A vertical motor shaft drives a belt pulley inside a hollow block, and the pulley's lower end needs a support. This part gives it, and closes the block from below. 400 a year.

Take x from the block's rail face, y from its centreline and z from the bench. The opening runs from x 6 to 57.7, is 70 mm wide with 3.5 mm corners, and is 5 mm deep. Beyond x 51.5 it narrows to 52 mm. Two screw heads, 7 mm across, intrude to x 10 at y ±16.4, z 3.6. Four M4 screws come down from above at x 13.5 and 46.5, y ±31, with 0.25 mm of play all round, and end 0.5 mm above the bench.

The pulley carries a 695 bearing (13 mm outside, 4 mm wide), on an axis at x 30.5, with its lower face at z 1. This face sets the pulley's height. The belt pulls with 80 N at z 11, and the motor's face is at z 24. The motor's shaft already fixes the axis and must not be forced aside.

By the lever between bearing and motor, the bearing takes 80 x 13 / 21 = 50 N. A plate of 6061-T6 that fills the 5 mm depth carries that easily. It is milled, its seat bored, and then anodised.

The seat is 13 mm across and 4 mm deep. The bearing's outer ring stands on the 1 mm ledge that is left, and a 10 mm hole through the ledge clears the inner ring. This sets the pulley's height.

Two fits would fight if the opening also located the plate. So its outline is 0.2 mm smaller all round. The bearing centres the plate on the motor's shaft, and then the screws lock it. Their M4 threads are cut in the plate, as the screws come from above. Two notches, 8.4 mm wide and 4.4 mm deep, clear the rail screws' heads.

CAD program (OpenSCAD, mm):

```openscad
/* Drive plate. Its bearing takes 50 N of the belt's 80, and leaves the motor 30 N at its face, where 28 N are allowed 20 mm out.
The plate goes on before the belt and centres itself on the motor's shaft; then its screws lock it. */

$fn = 96;
eps = 0.01;

LEAD_IN = 0.4;
LOW_RAIL_SCREWS = [[-16.4, 3.6], [16.4, 3.6]];
COVER_T = 2.5;
WALL_T = 6;
LOW_DRIVE_L = 60.2 - COVER_T;
LOW_DRIVE_X = 30.5;
LOW_CAVITY_W = 52;
// bottom plates
PLATE_T = 5;
PLATE_W = 70;
PLATE_R = 3.5;
POST_L = 6.2;
DRIVE_PLATE_PLAY = 0.2;
NOTCH_W = 8.4;
NOTCH_L = 4.6;
NOTCH_R = 1.6;
PLATE_SCREW_Y = 31;
DRIVE_SCREWS_X = [13.5, 46.5];
SMALL_BEARING = [5, 13, 4];
SEAT_RELIEF = [10, 0.6];

module bore(d, depth, lead_in = 0) {
    translate([0, 0, -depth])
        cylinder(d = d, h = depth + eps);
    if (lead_in > 0)
        translate([0, 0, -lead_in])
            cylinder(r1 = d / 2, r2 = d / 2 + lead_in + eps, h = lead_in + eps);
}

// A bottom plate fills its recess, and is notched round the heads of the rail screws.
module plate_outline(length, play) {
    start = WALL_T + play;
    side = PLATE_W / 2 - play;
    post = length - POST_L - play;
    tongue = LOW_CAVITY_W / 2 - play;
    corner_r = PLATE_R + 0.5;

    // Inner corners
    offset(r = -NOTCH_R) offset(delta = NOTCH_R)
        difference() {
            union() {
                offset(r = corner_r) offset(delta = -corner_r)
                    translate([start, -side])
                        square([post - start, 2 * side]);
                translate([start, -tongue])
                    square([length - play - start, 2 * tongue]);
            }
            for (screw = LOW_RAIL_SCREWS)
                translate([start - eps, screw[0] - NOTCH_W / 2])
                    square([WALL_T + NOTCH_L - start + eps, NOTCH_W]);
        }
}

module plate_screws(xs) {
    for (x = xs, side = [-1, 1])
        translate([x, side * PLATE_SCREW_Y, PLATE_T])
            children();
}

difference() {
    linear_extrude(PLATE_T)
        plate_outline(LOW_DRIVE_L, DRIVE_PLATE_PLAY);
    plate_screws(DRIVE_SCREWS_X)
        bore(4, PLATE_T + eps);
    // Seat of a 695 bearing
    translate([LOW_DRIVE_X, 0, PLATE_T]) {
        bore(SMALL_BEARING[1], SMALL_BEARING[2], LEAD_IN);
        bore(SEAT_RELIEF[0], PLATE_T + eps);
    }
}
```
